The hub of a robot's lower arm has a round opening through which a fitter tightens the joint's screws and lets out old grease. Between services it must be closed.

- Opening: 120 mm across, in a machined seat.
- The seat lies in a round recess of 152 mm and has four M5 threads on a 137 mm circle.
- Someone may lean on it with 500 N.
- The grease is sealed further in. Keep out dust, spatter and fingers.
- It is in plain view on a painted arm.
- 300 a year.

Nothing here needs depth or a seal, so a plain disc does it, laser-cut from S235 sheet and painted with the arm. Steel is not harmed by weld spatter as a plastic lid would be.

The disc is 150 mm across, 1 mm clear of the recess all round, and it overlaps the opening by 15 mm. Four 5.5 mm holes on the 137 mm circle take the M5 screws.

I check 3 mm of thickness against the leaning load. An elbow or the heel of a hand puts the 500 N on a patch about 40 mm across, at worst in the middle. With the disc resting on the rim of the opening, the stress there is 3 x 500 / (2π x 3²) x (1 + 1.3 x ln(60 / 20) - 0.02) = 64 MPa, and S235 yields at 235 MPa. The disc gives by less than 0.2 mm and springs back flat. There is no gasket: fine splash can creep in, but it meets only iron and screw heads.

The model, in build123d:

```python
"""Shoulder cap."""

import math
from collections import namedtuple
from build123d import *

def polar(radius, angle):
    return radius * math.cos(math.radians(angle)), radius * math.sin(math.radians(angle))


def ring(circle, count, start=0):
    return [polar(circle / 2, start + 360 * k / count) for k in range(count)]


def grid(u, v):
    return [(-u, -v), (u, -v), (u, v), (-u, v)]


Holes = namedtuple("Holes", "face spots d depth kind")
Seat = namedtuple("Seat", "face d depth lead")  # a machined bore below its face, with a lead-in chamfer
Groove = namedtuple("Groove", "face d")  # in a flat face, for an O-ring of the bore d
Pocket = namedtuple("Pocket", "face half corner depth")  # milled below its face, in half sizes
PITCH = {3: 0.5, 4: 0.7, 5: 0.8, 6: 1, 8: 1.25, 10: 1.5, 12: 1.75, 14: 2, 16: 1.5}  # M16 is the glands' fine thread
TAP_DRILL = {3: 2.5, 4: 3.3, 5: 4.2, 6: 5, 8: 6.8, 10: 8.5, 12: 10.2, 16: 14.5}
CLEAR = {3: 3.4, 4: 4.5, 5: 5.5, 6: 6.6, 8: 9, 10: 11, 12: 13.5, 14: 15.5}
RUN_OUT = 3  # pitches drilled beyond a blind thread
CORD, GROOVE = 2, (2.7, 1.55)  # O-rings and their grooves: 22% squeeze, 75% fill
Cycloid = namedtuple("Cycloid", "flange pilot circle screw pilot_l flange_l body_l length out out_circle out_screw motor_gap o_ring dowel")
LARGE_REDUCER = Cycloid(190, 160, 175, 8, 22, 24, 48, 54, 128, 90, 14, 45, 112, 6)  # size 40E
J2_SEAT, SHOULDER_END = 58, 106
SHOULDER_PAD = SHOULDER_END + 2
Hub = namedtuple("Hub", "x reducer pad output floor opening cap_seat cap")
SHOULDER_HUB = Hub(0, LARGE_REDUCER, SHOULDER_PAD, J2_SEAT + LARGE_REDUCER.length, 132, 120, 184, 150)
CAP_T = 3


def cap_spots(hub):
    return ring(hub.cap - 13, 4, 45)


def outline(points, at=Plane.XY):
    return at * Face(Wire.make_polygon([(x, y, 0) for x, y in points]))


def rounded(points, radius, at=Plane.XY):
    face = outline(points)
    return at * face.fillet_2d(radius, face.vertices())


def spin(profile, at=Plane.XY, mode=Mode.ADD):
    """Revolves a profile of (radius, height) points about the normal of at."""
    revolve(at * Face(Wire.make_polygon([(r, 0, z) for r, z in profile])), Axis(at.origin, at.z_dir), mode=mode)


def bore(*seats):
    for s in seats:
        r = s.d / 2
        mouth = [(r, -s.lead), (r + s.lead, 0)] if s.lead else [(r, 0)]
        spin([(0, -s.depth), (r, -s.depth), *mouth, (0, 0)], s.face, Mode.SUBTRACT)


def drill(*patterns):
    for h in patterns:
        above = 6 if h.kind == "sink" else 0.5
        past = 1 if h.kind.endswith("through") else 0
        with Locations(h.face.offset(above)), Locations(*h.spots):
            Hole(h.d / 2, h.depth + above + past)
            if h.kind == "tap":
                Hole(TAP_DRILL[h.d] / 2, h.depth + above + RUN_OUT * PITCH[h.d])
            if h.kind == "ream":
                Hole(h.d / 2 - 0.1, h.depth + above + 1)


def groove(g):
    middle, (width, depth) = (g.d + CORD) / 2, GROOVE
    spin([(middle + u, v - depth / 2) for u, v in grid(width / 2, depth / 2)], g.face, Mode.SUBTRACT)


def pocket(p):
    area = rounded(grid(*p.half), p.corner, p.face) if p.corner else outline(grid(*p.half), p.face)
    extrude(area, p.depth, -p.face.z_dir, mode=Mode.SUBTRACT)


def machine(features):
    for f in features:
        {Seat: bore, Groove: groove, Pocket: pocket, Holes: drill}[type(f)](f)


def holes(spots, d):
    with Locations(*spots):
        Circle(d / 2, mode=Mode.SUBTRACT)


def plate(blank, thickness, *features):
    with BuildPart() as piece:
        extrude(blank, thickness, (0, 0, 1))
        machine(features)
    return piece.part


def cap_blank(hub):
    with BuildSketch() as blank:
        Circle(hub.cap / 2)
        holes(cap_spots(hub), CLEAR[5])
    return blank.sketch


result = plate(cap_blank(SHOULDER_HUB), CAP_T)
```
